The rotor of a 6,000 rpm magnet motor has two iron packs, each 47 mm long, on a shaft ground to 40.03 mm. A key 12 mm wide, its top 23 mm from the axis, sets their angle. Each pack carries eight arc magnets, 42 degrees wide, with an inside radius of 37.5 mm and edges 1.6 mm thick. The two rows of magnets must stand 7.5 degrees apart. Peak torque is 23.6 N m. Design the sheet from which the packs are built; 376,000 are needed a year.

Such numbers call for a progressive die, and ideally for one sheet that serves both packs. I place the poles 3.75 degrees off the keyway. Turned over, the same sheet puts them 3.75 degrees off the other way, which makes the 7.5 degrees between the rows.

The sheet is M400-50A, 0.5 mm thick, so 94 make a pack. The rotor iron sees a nearly steady field, and a thinner grade would gain little.

The outside is 75 mm, to match the magnets' inner radius. Eight small ribs, 1.6 mm wide and 1.2 mm high, locate the magnets while they are bonded. The gap between two magnets is 3 degrees, or 2 mm, so a rib fits with little play and stays below their 1.6 mm edges.

The 40 mm bore shrinks on the shaft with 0.03 mm of interference. The keyway is 12.04 mm wide and clears the key's top by 0.3 mm.

The model, in CadQuery:

```python
"""Rotor lamination. Its poles stand half the skew off the keyway, so the second pack is the first turned over."""

import cadquery as cq

SLIP = 0.04
CORE_BORE = 88
SLOT_R = 0.5
POLES = 8
SKEW = 7.5
AIR_GAP = 0.8
BAND_T = 0.7
MAGNET_T = 5
POLE_RIB_W = 1.6
POLE_RIB_H = 1.2
MAGNET_D = CORE_BORE - 2 * (AIR_GAP + BAND_T)
YOKE_D = MAGNET_D - 2 * MAGNET_T
PACK_SHEET_T = 0.5
KEY_W = 12
KEYWAY_H = 3.3
CORE_SEAT_D = 40
POLE_ANGLE = 360 / POLES
KEYWAY_W = KEY_W + SLIP

ribs = (
    cq.Workplane("XY")
    .polarArray(YOKE_D / 2, (POLE_ANGLE + SKEW) / 2, 360, POLES)
    .rect(2 * POLE_RIB_H, POLE_RIB_W)
    .extrude(PACK_SHEET_T)
    .edges("|Z")
    .fillet(SLOT_R / 2)
)

keyway = (
    cq.Workplane("XY")
    .box(KEYWAY_W, CORE_SEAT_D / 2 + KEYWAY_H, PACK_SHEET_T, centered=(True, False, False))
    .edges("|Z")
    .fillet(SLOT_R / 2)
)

sheet = (
    cq.Workplane("XY")
    .circle(YOKE_D / 2)
    .circle(CORE_SEAT_D / 2)
    .extrude(PACK_SHEET_T)
    .union(ribs)
    .cut(keyway)
)

result = sheet
```
